Twelve M10 screws hold a robot's cast aluminium lower arm to its shoulder reducer. At full preload their heads would sink into the casting. Design what goes between.

- Screws: on a 102 mm circle, heads 16 mm across, each tightened to about 42 kN.
- Arm: a flat machined floor with 11 mm holes. Keep the pressure on it under 200 MPa.
- Room: the floor is a ring-shaped recess, between a boss 78 mm across and a wall 126 mm across.
- The joint passes 1,400 N m at peak, in both directions.
- It is exposed to workshop dust and spatter.
- 4,000 are needed a year.

A bare head bears on π/4 × (16² - 11²) = 106 mm², which puts 396 MPa on the aluminium, twice what is allowed. A harder layer has to spread the force.

I use one ring for all twelve screws, since loose washers could be forgotten or turn. It is laser-cut from 4 mm C45. With the load spreading at 30°, each head's footprint grows to 20.6 mm across, or 238 mm², and the pressure falls to 176 MPa. A 3 mm ring would leave 207 MPa.

The ring is 124 mm outside and 80 mm inside, so it holds the whole footprint and drops into the recess with 1 mm to spare at the wall and at the boss. Its twelve holes are 11 mm, like the arm's. It is tumbled to take off the burrs, and painted with the bearing faces masked: paint under a preloaded screw creeps and lets it loosen.

The part in CadQuery (millimetres):

```python
"""L load ring."""

import cadquery as cq

CLEARANCE = {3: 3.4, 4: 4.5, 5: 5.5, 6: 6.6, 8: 9, 10: 11, 16: 18}

BIG_RV = dict(output_circle=102, output_screw=10, output_screws=12)
LOAD_RING_T = 4  # steel that spreads the output screws' preload over the aluminium of the lower arm


def load_ring(thickness, output_circle, output_screw, output_screws):
    half = output_screw + 1
    return (
        cq.Workplane("XY")
        .circle(output_circle / 2 + half)
        .circle(output_circle / 2 - half)
        .extrude(thickness)
        .polarArray(output_circle / 2, 0, 360, output_screws)
        .circle(CLEARANCE[output_screw] / 2)
        .cutThruAll()
    )


result = load_ring(LOAD_RING_T, **BIG_RV)
```
